Under the foot of a robot arm is a round cable room, open to the floor. Close it against wet and vermin before the robot is set down.

Measured from the floor and the foot's centre, a machined ring faces down at z 8, in a recess 488 mm across. The opening inside it is about 440. The ring has twelve M5 threads, 10 deep, on a circle of 466, the first at 15°. Button-head screws, M5 x 10 with heads 2.75 high, are on hand. Nothing may touch the floor. Up to 5 kg of cables may rest on the cover, and liquid gasket seals the joint. Once the robot is anchored, nobody gets at it.

We make 400 robots a year.

Only 8 mm lie between the ring and the floor, so the cover has to be thin and flat: a disc of 2 mm mild steel, laser cut and painted. With the button heads it hangs down 4.75 mm and stays 3.25 clear of the floor.

At 484 across it drops into the 488 recess with 2 mm to spare all round, and overlaps the opening by 22 mm. That band carries both gasket and screws. The twelve screws stand 121 mm apart, close enough for thin sheet to press the gasket evenly.

With its own weight and 5 kg of cables the load is about 480 Pa. Even if the edge were free to tilt, the middle would sag by only about half a millimetre, so the disc needs no ribs or beads. Holes of 5.5 mm give the M5 screws some play, since the threads lie on a large circle.

The model, in CadQuery:

```python
"""Bottom cover. Its face against the ring, 8 mm above the floor, is z = 0 here, and z points down to the floor."""

import cadquery as cq

CLEAR = {3: 3.4, 4: 4.5, 5: 5.5, 6: 6.6, 8: 9, 10: 11, 12: 13.5, 16: 17.5, 20: 22}
BOTTOM_D = 484
BOTTOM_PCD = 466
BOTTOM_SCREWS = 12
HATCH_T = 2

result = (
    cq.Workplane("XY")
    .circle(BOTTOM_D / 2)
    .polarArray(BOTTOM_PCD / 2, 180 / BOTTOM_SCREWS, 360, BOTTOM_SCREWS)
    .circle(CLEAR[5] / 2)
    .extrude(HATCH_T)
)
```
